Please design the ledge that holds up the rear end of a drone's fuel-tank floor. The floor hooks into a frame at its front end and is screwed up to the ledge from below, so that tank and floor can drop out.

Datum is the front face of the rear frame on the centreline, x forward. The frame is 6 mm plywood with two slots, 24.2 mm wide and 6.3 mm high, centred at y ±58. The tank floor lies flat against the ledge's underside, with two M3 screws at x 14, y ±46; their nut plates are bonded on top. A round blower stands up through the floor and comes back to x 25. To the sides there is room to y ±95.

A full tank weighs 4.2 kg. When the parachute opens at 14 g, up to 290 N of it hangs on the ledge. At launch the floor also pushes it back against the frame. Petrol may drip on it. 24 a year.

Plywood suits a part that is bonded to a plywood frame, and varnish protects it from petrol. It is laser-cut from 6 mm sheet, the thickness that fits the frame's slots.

Two tabs, 24 mm wide, go through the frame and carry the pull in wood instead of in a glue line. The screws hang 14 mm ahead of the frame, so the tabs bend under 290 × 14 = 4,060 N·mm. With 48 mm of width and 6 mm of thickness that is 14 MPa, which birch plywood stands.

The ledge is 148 mm wide, 4 mm more than the tabs at each side. Its whole rear edge butts against the frame, so the frame takes the push at launch without loading the tabs.

It is 22 mm deep. This puts 8 mm of wood ahead of the screws' centres and leaves 3 mm to the blower. The holes are 3.2 mm for M3.

The part in CadQuery (millimetres):

```python
"""Floor ledge.

x counts from the frame's rear face, 6 mm behind the brief's datum; z = 0 is the middle of the sheet.
"""

import cadquery as cq

BOND = 0.1
PLY_THICK = 6
SMALL_SCREW = 3.2
FLOOR_TAB_Y = 58
FLOOR_TAB_W = 24
LEDGE_TO = 28
LEDGE_SCREWS = [(20, 46), (20, -46)]


def tabs(x, y=FLOOR_TAB_Y):
    """Makes two tabs that reach from x to either side, through a frame."""
    return (
        cq.Workplane("XY")
        .pushPoints([(x, y), (x, -y)])
        .rect(2 * (PLY_THICK - BOND), FLOOR_TAB_W)
        .extrude(PLY_THICK / 2, both=True)
    )


def make_floor_ledge():
    return (
        cq.Workplane("XY")
        .center((PLY_THICK + LEDGE_TO) / 2, 0)
        .rect(LEDGE_TO - PLY_THICK, 2 * FLOOR_TAB_Y + FLOOR_TAB_W + 8)
        .extrude(PLY_THICK / 2, both=True)
        .union(tabs(PLY_THICK))
        .cut(
            cq.Workplane("XY")
            .pushPoints(LEDGE_SCREWS)
            .circle(SMALL_SCREW / 2)
            .extrude(PLY_THICK, both=True)
        )
    )


result = make_floor_ledge()
```
